On top of each column in a pipetting head stands a small motor whose screw hangs down and lifts the channel. A carrier is needed between motor and column. y is measured back from the channel's axis.

- Column: flat top, 15.88 mm wide, from y 42.5 to 60, with two M3 threads at x ±4, y 56.
- Motor: 15 mm diameter, upright at y 38, its face at most 5 mm above the column's top. It has a pilot of 6 mm diameter, 1 mm high, and two M1.6 threads at x ±5.
- The screw, 3 mm, passes down through the carrier.
- Thrust along the screw: up to 10 N, either way.
- An upright of the moving channel passes in front, with its rear face at y 27.5.
- The channel's nut, round the screw, rises to 2.6 mm below the column's top.
- The neighbouring motor and column stand 18 mm to the side.
- The motor must come off without disturbing the column.
- 600 a year.

A flat plate bridges the two seats: 3 mm of aluminium 6061-T6, milled with all its holes in one set-up.

It is 15.88 mm wide like the column, which leaves 2.1 mm to its neighbour. It runs from y 30.5, level with the front of the motor, to y 60, flush with the column's back. The moving upright passes 3 mm in front.

A 6.1 mm hole locates the motor's pilot and lets the screw through. Two 1.8 mm holes take the M1.6 screws from below, and two 3.4 mm holes take the M3 screws from above, so the plate lifts off with its motor. The M1.6 heads are 1.6 mm high and stay 1 mm above the nut.

An upward pull of 10 N is the worse case. It acts 18 mm from the M3 screws: 180 N·mm on the section between their holes, or about 13 MPa.

CAD program (FreeCAD, mm):

```python
"""Lift plate. The column's top, on which it lies, is at z 195."""

import FreeCAD as App
import Part
from FreeCAD import Vector

X, Z = Vector(1, 0, 0), Vector(0, 0, 1)
BAR = 15.88


def grid(xs, ys, zs):
    """Every point of the given coordinates; each may be one number or several."""
    xs, ys, zs = [v if hasattr(v, "__iter__") else [v] for v in (xs, ys, zs)]
    return [Vector(x, y, z) for x in xs for y in ys for z in zs]


def pair(half, middle=0):
    return middle + half, middle - half


LIFT_Y = 38
LIFT_Z = 198
COLUMN_Y = (52, 60)


def holes(points, way, d, depth):
    return [Part.makeCylinder(d / 2, depth, p, way) for p in points]


def motor_seat(at, way, across, depth):
    """Pilot and two screw holes of a 15 mm stepper."""
    return holes([at], way, 6.1, depth) + holes([at + across * 5, at - across * 5], way, 1.8, depth)


LIFT_PLATE_SCREWS = grid(pair(4), sum(COLUMN_Y) / 2, LIFT_Z - 3)

plate = Part.makeBox(BAR, COLUMN_Y[1] - (LIFT_Y - 7.5), 3, Vector(-BAR / 2, LIFT_Y - 7.5, LIFT_Z - 3))
corners = [e for e in plate.Edges if e.BoundBox.ZLength > 2]
plate = plate.makeFillet(2, corners)
plate = plate.cut(motor_seat(Vector(0, LIFT_Y, LIFT_Z), Z * -1, X, 3))
plate = plate.cut(holes(LIFT_PLATE_SCREWS, Z, 3.4, 3))

result = plate
Part.show(result)
```
